Design a seat for the moving end of an energy chain on a field robot's carriage. The chain must end 65 mm above the deck it is fixed to.

Datum: the deck's end edge, on its top face. Two M5 screws come up through the deck 28 mm in from that edge, 60 mm apart. The chain's end bracket lies flat on the seat and takes two M5 screws from above, 94 mm in and 28 mm apart; their middle lies 16 mm further from the rail than the middle of the deck screws. Nothing may stand beyond the deck's edge, where the carriage meets its end stop. A servo begins 137 mm in, 68 mm up.

The chain pulls or presses with up to 50 N in any direction, several thousand strokes a season, in rain. We build three a year.

One folded strip does this: a foot, an upright and a seat, bent into a C. The upright stands flush with the deck's edge, and both flanges point inward, so nothing meets the end stop. The seat is 105 mm long, which reaches past the chain's screws at 94 mm and stops 32 mm short of the servo. The foot needs only 45 mm.

I make it 100 mm wide in 3 mm stainless 304, laser-cut and folded at a 3 mm radius. Fifty newtons at 94 mm bend the seat with 4.7 N m; over 150 mm³ that is 31 MPa. A slanting pull at the chain's middle, 80 mm above the deck, has a lever of 123 mm to the lower bend: 6.2 N m and 41 MPa, still low enough for repeated strokes. Stainless needs no paint, which the chain's bracket would rub off.

A 3 mm sheet holds under four turns of M5. So all four holes are 7 mm and take M5 rivet nuts, and the screws can be driven from outside the C.

The model, in build123d:

```python
"""Chain shelf."""

from collections import namedtuple
from math import acos, radians, sin, tan
from build123d import *

Y = Vector(0, 1, 0)
Z = Vector(0, 0, 1)
CUT = Mode.SUBTRACT
BOTH = (1, -1)
CLEAR = {3: 3.4, 4: 4.5, 5: 5.5, 6: 6.6, 8: 9, 10: 11, 12: 13.5}
SINK = 2.24  # an ISO 10642 head's diameter over its thread's
RIVET_NUT = {4: (6, 10, 5), 5: (7, 12, 6), 6: (9, 15, 7), 8: (11, 17, 7)}  # long-grip flush rivet nuts as set: diameter, length, and where their thread begins
DRILL_POINT = 118
LEAD_IN = 0.3
Holes = namedtuple("Holes", "kind d depth spots along blind pitch")
Fold = namedtuple("Fold", "path t r width")  # path: the middle of the sheet, in x and z; the width runs along y


def plain(d, depth, spots, along=-Z, blind=False):
    return Holes("plain", d, depth, spots, along, blind, None)


def for_rivet_nut(m, depth, spots, along=-Z):
    return plain(RIVET_NUT[m][0], depth, spots, along)


BEAM_Z = 645
RAIL_H = 90
RAIL_TOP = BEAM_Z + RAIL_H
CARRIAGE_Y = -2460
CHAIN_X = 130
CHAIN_H = 30
CHAIN_MOVING_Y = -2600
CHAIN_SCREWS = (-14, 14)
CHAIN_MOVING_Z = 863
CHAIN_TONGUE = 12  # the end bracket's screws stand this far beyond CHAIN_MOVING_Y
TOP_W = 33
TOP_T = 15
EAR_HALF = 222
DECK_W = TOP_W + TOP_T
CHAIN_SHELF_X, SHELF_T, SHELF_FEET = 114, 3, [(-30, 28), (30, 28)]
SHELF_H = CHAIN_MOVING_Z - CHAIN_H / 2 - RAIL_TOP - DECK_W
SHELF = Fold([(45, SHELF_T / 2), (SHELF_T / 2, SHELF_T / 2), (SHELF_T / 2, SHELF_H - SHELF_T / 2), (105, SHELF_H - SHELF_T / 2)], SHELF_T, 3, 100)
SHELF_HOLES = [for_rivet_nut(5, SHELF_T, [(v, x, 0) for x, v in SHELF_FEET], Z),
               for_rivet_nut(5, SHELF_T, [(CHAIN_MOVING_Y + CHAIN_TONGUE - CARRIAGE_Y + EAR_HALF, CHAIN_SHELF_X - CHAIN_X - x, SHELF_H) for x in CHAIN_SCREWS])]


def rounded_corner(before, corner, after, r):
    """Start, middle and end of the arc that rounds a corner."""
    a, b = (Vector(*before[:2]) - corner).normalized(), (Vector(*after[:2]) - corner).normalized()
    half = acos(a.dot(b)) / 2
    return corner + a * r / tan(half), corner + (a + b).normalized() * (r / sin(half) - r), corner + b * r / tan(half)


def outline(points, plane=Plane.XY):
    """A closed shape through (x, y), or (x, y, corner radius)."""
    corners = [rounded_corner(points[k - 1], Vector(*p[:2]), points[(k + 1) % len(points)], p[2]) if len(p) > 2 else [Vector(*p)] for k, p in enumerate(points)]
    with BuildSketch(plane) as shape:
        with BuildLine():
            for last, corner in zip(corners[-1:] + corners, corners):
                if (corner[0] - last[-1]).length > 1e-6:
                    Line(last[-1], corner[0])
                if len(corner) > 1:
                    ThreePointArc(*corner)
        make_face()
    return shape.sketch


def drilled(h):
    """The drill's diameter, and how deep its full diameter goes."""
    if h.kind == "tap":
        return round((h.d - h.pitch + 0.001) * 10) / 10, h.depth + 3 * h.pitch * h.blind
    if h.kind == "ream":
        return h.d - (0.2 if h.d < 13 else 0.3), h.depth + 0.5 * h.blind
    return CLEAR[h.d] if h.kind == "sunk" else h.d, h.depth


def drill(holes):
    """Drilled, reamed, tapped and countersunk holes; threads stand at their major diameter."""
    for h in holes:
        core, deep = drilled(h)
        r = core / 2 if h.kind == "sunk" else h.d / 2
        wall = [(0, 0), (SINK * h.d / 2, 0), (r, r - SINK * h.d / 2)] if h.kind == "sunk" else [(0, 0), (r, 0)]
        if h.kind == "ream":
            wall = [(0, 0), (r + LEAD_IN, 0), (r, -LEAD_IN)]
        wall.append((r, -h.depth))
        if h.blind and deep > h.depth:
            wall += [(core / 2, -h.depth), (core / 2, -deep)]
        wall.append((0, -deep - h.blind * core / 2 / tan(radians(DRILL_POINT / 2))))
        tool = Solid.revolve(outline(wall, Plane.XZ).face(), 360, Axis.Z)
        with Locations(*(Plane(spot, z_dir=-h.along) for spot in h.spots)):
            add(tool, mode=CUT)


def sheet_section(fold):
    """The section of a folded sheet, on the plane of its +y edge."""
    path, sides = [Vector(*p) for p in fold.path], []
    ways = [(b - a).normalized() for a, b in zip(path, path[1:])]
    for s in BOTH:
        left = [Vector(-w.Y, w.X) * s * fold.t / 2 for w in ways]
        side = [tuple(path[0] + left[0])[:2]]
        for k in range(1, len(ways)):
            outer = s * ways[k - 1].cross(ways[k]).Z < 0
            side.append((*tuple(path[k] + left[k - 1] + left[k])[:2], fold.r + fold.t * outer))
        sides.append(side + [tuple(path[-1] + left[-1])[:2]])
    return outline(sides[0] + sides[1][::-1], Plane.XZ.offset(-fold.width / 2))


fold = SHELF
holes = SHELF_HOLES

with BuildPart() as p:
    extrude(sheet_section(fold), fold.width, dir=-Y)
    drill(holes)

result = p.part
```
